A cleaning robot of 4 kg, driving at up to 0.33 m/s, has a sprung bumper round its front half. This part hangs the longer stretch of bumper on the chassis and limits its travel. The datum is the robot's centre; angles run anticlockwise from its right.

- Bumper: inner wall at radius 172.6 mm, free from 61° to 180°. Screw bosses for 2.2 mm screws at radius 170, at 68°, 118°, 146° and 175°, with faces 24.4 mm above the floor. Pegs, 2.5 mm thick and 1.2 long, point down from that level at radius 170, at 160° and 167°.
- Chassis: two 4 mm posts at (-34, 152) and (-156, 46), with shoulders 24.5 mm above the floor.
- Bottom cover, fitted after this part: supports under the posts end at 22.3 mm. Walls behind the bumper reach out to radius 163.3, at 68° to 82°, at 106.5° to 151° and from 168° on.
- Travel: 3 mm straight back. A knock on the flank turns the bumper about the front post, which needs 1.2 mm either way at the side post.
- 300,000 a year.

All the interfaces lie in one thin layer, so the part is a flat ABS moulding, 2 mm thick, from a simple two-plate mould. That leaves 0.1 mm above and below it at the posts.

The band runs from radius 166.5 to 172.5, just inside the bumper wall. Two tabs reach inward from it to the posts, through the gaps between the cover's walls. The band itself stands 166.5 − 163.3 = 3.2 mm from these walls, enough for the 3 mm of travel.

The front post runs in a slot 4.3 wide and 7 long. With a 4 mm post this gives 0.15 mm at each side for guidance, and 7 − 4 = 3 mm of travel with a stop at both ends. The window for the side post is equally long but 6.4 wide, which gives the 1.2 mm either way. A tight slot there would jam the bumper when its flank is hit.

Four 2.4 mm holes take the screws. Two blind, tapered recesses fit over the pegs, so a knock near the side post passes into the bumper shell through them and not only through the screws.

CAD program (CadQuery, mm):

```python
"""Long strip."""

import math
import cadquery as cq

BODY_R = 175
WALL = 2.4
INNER_R = BODY_R - WALL
BUMP = 3
BUMP_SIDE = 1.2
BRUSH_NOTCH = (32.5, 61)
STRIP_R, STRIP_UNDER, STRIP_TOP, STRIP_SCREWS = 170, 22.4, 24.4, (5, 29, 68, 118, 146, 175)
STRIP_PEG, STRIP_PEGS = (2.5, 1.2), (13, 20, 160, 167)  # pegs beside the side posts lead a knock into the shell
GUIDE_POSTS = ((156, 46), (-156, 46), (-34, 152))
SMALL_CLEAR = 2.4


def polar(r, a):
    return r * math.cos(math.radians(a)), r * math.sin(math.radians(a))


def bumper_strip(a0, a1):
    """Lies inside the bumper's lower edge. The front post runs in a slot, the side posts in wide windows: a knock on the flank swings the bumper about the front one."""
    thick = STRIP_TOP - STRIP_UNDER
    r0, r1, mid = STRIP_R - 3.5, INNER_R - 0.1, (a0 + a1) / 2
    under = cq.Workplane("XY", origin=(0, 0, STRIP_UNDER))
    strip = (
        under.moveTo(*polar(r1, a0))
        .threePointArc(polar(r1, mid), polar(r1, a1))
        .lineTo(*polar(r0, a1))
        .threePointArc(polar(r0, mid), polar(r0, a0))
        .close()
        .extrude(thick)
    )

    for x, y in GUIDE_POSTS:
        if not a0 < math.degrees(math.atan2(y, x)) < a1:
            continue
        if y > 100:
            outline = [(x - 5, y - 5), (x + 5, y - 5), (x + 5, 180), (x - 5, 180)]
        else:
            outline = [
                (x + math.copysign(1, x) * u, y + v)
                for u, v in ((-5.6, 27), (-5.6, -5), (4, -6.5), (10, -16), (24, -16), (24, 27))
            ]
        disc = cq.Workplane("XY", origin=(0, 0, STRIP_UNDER)).circle(STRIP_R).extrude(thick)
        reach = (
            cq.Workplane("XY", origin=(0, 0, STRIP_UNDER))
            .polyline(outline)
            .close()
            .extrude(thick)
            .edges("|Z")
            .fillet(2)
            .intersect(disc)
        )
        side = 0.15 if y > 100 else BUMP_SIDE
        window = (
            cq.Workplane("XY", origin=(x, y + BUMP / 2, STRIP_UNDER))
            .rect(2 * side + 4, BUMP + 4)
            .extrude(thick)
            .edges("|Z")
            .fillet(1.9)
        )
        strip = strip.union(reach).cut(window)

    return (
        strip.faces(">Z")
        .workplane(origin=(0, 0, STRIP_TOP))
        .pushPoints([polar(STRIP_R, a) for a in STRIP_SCREWS if a0 < a < a1])
        .hole(SMALL_CLEAR)
        .faces(">Z")
        .workplane(origin=(0, 0, STRIP_TOP))
        .pushPoints([polar(STRIP_R, a) for a in STRIP_PEGS if a0 < a < a1])
        .circle((STRIP_PEG[0] + 0.15) / 2)
        .cutBlind(-(STRIP_PEG[1] + 0.1), taper=5)
    )


result = bumper_strip(BRUSH_NOTCH[1] + 1.5, 178.5)
```
